The left jaw of a gripper turns on a servo, and the servo slides sideways on a miniature rail. Design what joins servo, rail block and drive link.

Datum: centre of the rail block's top; x toward the gripper's middle, y rearward, z up.
- Rail block: four M3 threads on 10 (x) by 15 (y).
- Servo: 32 mm wide in x and y, its underside at z = 20.5, horn facing -x on an axis at z = 59. Both its x faces have M2 threads at z = 23, y = ±8 and z = 27, y = ±13.5. It is put in from above.
- Link: a 4 mm shoulder screw along y at x = 23, z = 41; its shoulder is 4 mm long and starts at y = 17.
- Loads: 6 N along x at the link; the grip twists the servo with 0.7 N m.
- Room: x up to 32. On the horn's side, a hub turns above z = 44.
- One a year.

Three interfaces lie in three directions, for one piece a year. Milling it would need several set-ups, so it is printed in PETG, on its back and with supports.

A block 40 mm wide sits on the rail block. Its 3.9 mm cheeks stand on both sides of the servo, up to z = 31, and are screwed to it with M2 screws on both sides. Gripping both faces is what takes the 0.7 N m; one cheek alone would flex more. A low lip in front locates the case, and the cheeks' mouths are bevelled to lead it in. The cheeks stand 32.2 mm apart, which gives the case 0.1 mm of play on each side: a printed slot tends to come out 0.1 mm or so narrower, and one just as wide as the case would jam by as much. The M2 screws take up what play is left.

Under the servo the block is hollow down to a 5.5 mm floor. The four M3 screws go in there before the servo covers them.

The rear wall grows into a lug for the link. It is 3.8 mm thick, so the 4 mm shoulder turns freely, and its 4.1 mm bore is drilled to size. The screw lies 10 mm above the cheeks: 6 x 10 / 63 = 1 MPa.

The part in CadQuery (millimetres):

```python
"""Left saddle."""

import cadquery as cq

CLEAR = {2: 2.4, 2.5: 2.9, 3: 3.4, 4: 4.5}
LEAD_IN = 0.4
BASE_Z, BASE_T, PLATE_T = 6, 4, 3
BASE_TOP = BASE_Z + BASE_T
SERVO_W = 32
SERVO_TAIL = 38.5
SERVO_T = 32
SERVO_FOOT_HOLES = [(-36, -8), (-36, 8)]
SERVO_LOW_HOLES = [(-32, -13.5), (-32, 13.5)]
SERVO_GRIP, SERVO_PLAY = 4, 0.1
TILT_Y, TILT_Z = -147, 94
BAR_H = 12
BAR_Z = BASE_TOP + PLATE_T
RAIL_Z = BAR_Z + BAR_H
SLIDE_X = 63
SLIDE_H = 10
SLIDE_HOLES = (10, 15)
SADDLE_Z, SADDLE_FLOOR, SADDLE_CHEEK_Z = RAIL_Z + SLIDE_H, 5.5, 66
CRANK_Y = -130
CRANK_Z = 76
LUG_X = 40
PIVOT_D = 4
PIVOT_L = 4
PIVOT_PLAY = 0.1
CRANK_T = PIVOT_L - 2 * PIVOT_PLAY


def block(x, y, z):
    """A box between two values on each axis."""
    return cq.Workplane("XY", origin=(x[0], y[0], z[0])).box(
        x[1] - x[0], y[1] - y[0], z[1] - z[0], centered=False
    )


PIVOT_BORE = PIVOT_D + 0.1
LUG_AT = (LUG_X - SLIDE_X, CRANK_Y - TILT_Y, CRANK_Z - SADDLE_Z)


def make_right_saddle():
    """Sits on a rail block; both cheeks are screwed to the tilt servo, and the lug at its rear takes the link."""
    half, seat, cheek = SERVO_T / 2, TILT_Z - SERVO_TAIL - SADDLE_Z, SADDLE_CHEEK_Z - SADDLE_Z
    slot = half + SERVO_PLAY  # printed slots come out narrower
    lug_x, lug_y, lug_z = LUG_AT

    saddle = (
        block((-half - SERVO_GRIP, half + SERVO_GRIP), (-18, lug_y + CRANK_T), (0, cheek))
        .edges("|Z and <Y")
        .fillet(1.5)
        .cut(block((-slot, slot), (-18, lug_y), (seat, cheek)))
        .union(block((-slot, slot), (-18, -SERVO_W / 2 - SERVO_PLAY), (seat, seat + 3)))
    )

    lead_in = (
        cq.Workplane("XZ", origin=(0, lug_y, 0))
        .polyline([(-slot, cheek - 1), (slot, cheek - 1), (slot + LEAD_IN, cheek), (-slot - LEAD_IN, cheek)])
        .close()
        .extrude(lug_y + 18)
    )
    saddle = saddle.cut(lead_in).cut(block((-11, 11), (-12, 12), (SADDLE_FLOOR, seat)))

    slide_holes = (
        cq.Workplane("XY")
        .rarray(*SLIDE_HOLES, 2, 2)
        .circle(CLEAR[3] / 2)
        .extrude(SADDLE_FLOOR)
    )
    servo_holes = (
        cq.Workplane("YZ")
        .pushPoints([(y, TILT_Z - SADDLE_Z + x) for x, y in SERVO_FOOT_HOLES + SERVO_LOW_HOLES])
        .circle(CLEAR[2] / 2)
        .extrude(half + SERVO_GRIP, both=True)
    )
    saddle = saddle.cut(slide_holes).cut(servo_holes)

    lug = (
        cq.Workplane("XZ", origin=(0, lug_y, 0))
        .polyline([(lug_x, lug_z), (-half + 1, seat), (0, cheek - 6)])
        .close()
        .offset2D(5)
        .extrude(-CRANK_T)
    )
    pivot = (
        cq.Workplane("XZ", origin=(0, lug_y, 0))
        .center(lug_x, lug_z)
        .circle(PIVOT_BORE / 2)
        .extrude(-CRANK_T)
    )
    return saddle.union(lug.cut(pivot))


def make_left_saddle():
    return make_right_saddle().mirror("YZ")


result = make_left_saddle()
```
